On a robot's wrist, a shallow gear case ends in a flat rim that follows a 73 mm radius round the roll axis and a 23 mm radius round a motor axis 73.5 mm away, with straight sides. This part closes the case and carries what lies beyond: a 106 mm barrel with six M4 threads on a 98 mm circle, whose 70 × 90 mm bearing ends flush with it, and a gearmotor with a 22 mm spigot and four M3 threads on a 31 mm circle. The case has four M5 threads 67.5 mm from the roll axis, 35 degrees above and below the crosswise line. A 76 mm gear hub passes through, and the gear's teeth begin 14 mm from the barrel's face. The gripper and 30 kg bend the joint with about 110 N m. 40 a year.

One flat plate can close the case, hold barrel and motor, and set the distance between the gears. At 10 mm thick it leaves 4 mm to the gear. Its outline is the case's rim, laser-cut from 6061.

The central hole is 82 mm. That clears the 76 mm hub by 3 mm all round, yet is small enough to keep the bearing's 90 mm outer ring in the barrel. The motor's hole, 73.5 mm away, is reamed to 22 mm, because its position sets the gear mesh.

The barrel's and the motor's screws go in from the gear side, where a socket head on an M4 screw would fill the 4 mm gap. They are countersunk flush instead. Nothing else centres the barrel, and with it the gear, so its six countersinks are cut in one set-up with the motor's hole. Bent by 110 N m, the most loaded of the six M4 screws takes about 750 N, which is light for its size. The four M5 holes are plain, for screws put in from the barrel's side after the gear is on.

CAD program (build123d, mm):

```python
"""Roll plate. z = 0 is the face toward the gear; barrel and motor sit on the face at z = 10."""

import math
from build123d import *

UP = (0, 0, 1)
DOWN = (0, 0, -1)


def polar(r, angle):
    return r * math.cos(math.radians(angle)), r * math.sin(math.radians(angle))


def ring(diameter, count, start=0):
    return [polar(diameter / 2, start + 360 * k / count) for k in range(count)]


def on(z, points):
    return [(x, y, z) for x, y in points]


CLEAR = {3: 3.4, 4: 4.5, 5: 5.5, 6: 6.6, 8: 9, 10: 11, 12: 13.5}
ROLL_PLATE_T = 10
ROLL_MODULE = 1.5
ROLL_TEETH = 78
ROLL_PINION = 20
ROLL_CENTRES = ROLL_MODULE * (ROLL_TEETH + ROLL_PINION) / 2
ROLL_CASE_HOLES = [polar(67.5, a) for a in (35, 145, 215, 325)]
BARREL_HOLES = ring(98, 6)
ROLL_MOTOR_HOLES = ring(31, 4, 45)


def level(z):
    return Plane.XY.offset(z)


def bore(points, out, d, depth):
    """Holes into the face that looks toward out."""
    with Locations(*[Plane(p, z_dir=out) for p in points]):
        Cylinder(d / 2, depth, align=(Align.CENTER, Align.CENTER, Align.MAX), mode=Mode.SUBTRACT)


def sink(points, out, m, depth):
    """Holes for ISO 10642 countersunk screws."""
    with Locations(*[Plane(p, z_dir=out) for p in points]):
        CounterSinkHole(CLEAR[m] / 2, 1.12 * m, depth, 90)


def seen_in(frame, points):
    return [tuple((frame * Pos(*p)).position)[:2] for p in points]


def roll_outline(r, lobe, z):
    """Round the roll gear and its pinion, with straight flanks."""
    slope = math.degrees(math.asin((r - lobe) / ROLL_CENTRES))
    (x0, y0), (x1, y1) = polar(r, slope), polar(lobe, slope)
    y1 += ROLL_CENTRES
    with BuildSketch(level(z)) as section:
        with BuildLine():
            ThreePointArc((-x0, y0), (0, -r), (x0, y0))
            Line((x0, y0), (x1, y1))
            ThreePointArc((x1, y1), (0, ROLL_CENTRES + lobe), (-x1, y1))
            Line((-x1, y1), (-x0, y0))
        make_face()
    return section.sketch


with BuildPart() as plate:
    extrude(roll_outline(73, 23, 0), ROLL_PLATE_T)
    bore([(0, 0, ROLL_PLATE_T)], UP, 82, ROLL_PLATE_T)
    bore([(0, ROLL_CENTRES, ROLL_PLATE_T)], UP, 22, ROLL_PLATE_T)
    bore(on(ROLL_PLATE_T, ROLL_CASE_HOLES), UP, CLEAR[5], ROLL_PLATE_T)
    sink(on(0, BARREL_HOLES), DOWN, 4, ROLL_PLATE_T)
    sink(on(0, seen_in(Pos(0, ROLL_CENTRES), ROLL_MOTOR_HOLES)), DOWN, 3, ROLL_PLATE_T)

result = plate.part
```
